Each of a drone's two booms steps down from a 90 mm tube to an 80 mm one, both with 1.5 mm walls. Design the joint between them, 80 a year. With the big tube's rear end as zero, the small tube starts 58 mm aft. An 8 mm bolt crosses the big tube 52 mm ahead of its end. Two 5 mm cables run through. The worst load is 1.1 kN across the boom, taken 310 mm behind the small tube's start. The outside lies in the airstream, and the bores of drawn tubes vary by a few tenths.

The moment at the small tube is 1.1 kN × 310 mm = 0.34 kN m. A spigot of 76.2 mm outside and 71 mm inside has a modulus of 10,700 mm³, so the stress is only 32 MPa, and 6061-T6 is ample. What I really design is the fit.

Both spigots are 0.8 mm smaller than the nominal bores, and glue takes up the scatter of the tubes. The sleeve reaches 90 mm into the big tube, past the bolt's 9 mm cross hole, and 50 mm into the small one. Between them a plain cone runs from 90 to 80 mm, flush with both tubes. Small leads at the ends keep the glue from being scraped off.

The bore follows the outside, 81 mm narrowing to 71, which saves weight and leaves the cables a smooth way. It is turned from thick tube, 90 x 10 mm, of which two thirds still goes to swarf; from solid bar it would be nearly nine tenths.

The part in CadQuery (millimetres):

```python
"""Tail sleeve. z runs aft from its front end, which lies 90 mm ahead of the big tube's rear end."""

import cadquery as cq

CLEAR = {3: 3.4, 4: 4.5, 5: 5.5, 6: 6.6, 8: 9, 10: 11, 12: 13}
SOCKET_X = (1965, 2380)
BOOM, BOOM_X, BOOM_PIN_X = (90, 1.5), (SOCKET_X[1] + 2, 3422), (2280, 3370)
TAIL_TUBE, TAIL_TUBE_X, SLEEVE_IN = (80, 1.5), (3480, 4235), 90


def turned(*profile):
    return cq.Workplane("XZ").polyline(profile).close().revolve(360, (0, 0), (0, 1))


def upright(d, z, reach=60):
    """A hole along y through a piece that runs along z."""
    return cq.Workplane("XZ").center(0, z).circle(d / 2).extrude(reach, both=True)


def cross_hole(x, start, d=CLEAR[8]):
    return upright(d, x - start)


SLEEVE_X = BOOM_X[1] - SLEEVE_IN

big, small, neck = BOOM[0] / 2, TAIL_TUBE[0] / 2, TAIL_TUBE_X[0] - SLEEVE_X
seat, spigot = big - BOOM[1] - 0.4, small - TAIL_TUBE[1] - 0.4  # the glue takes up the scatter of the tubes' bores
sleeve = turned(
    (seat - 1, 0), (seat, 1), (seat, SLEEVE_IN), (big, SLEEVE_IN), (small, neck), (spigot, neck), (spigot, neck + 49), (spigot - 1, neck + 50),
    (35.5, neck + 50), (35.5, SLEEVE_IN + 40), (40.5, SLEEVE_IN + 5), (40.5, 0),
).cut(cross_hole(BOOM_PIN_X[1], SLEEVE_X))

result = sleeve
```
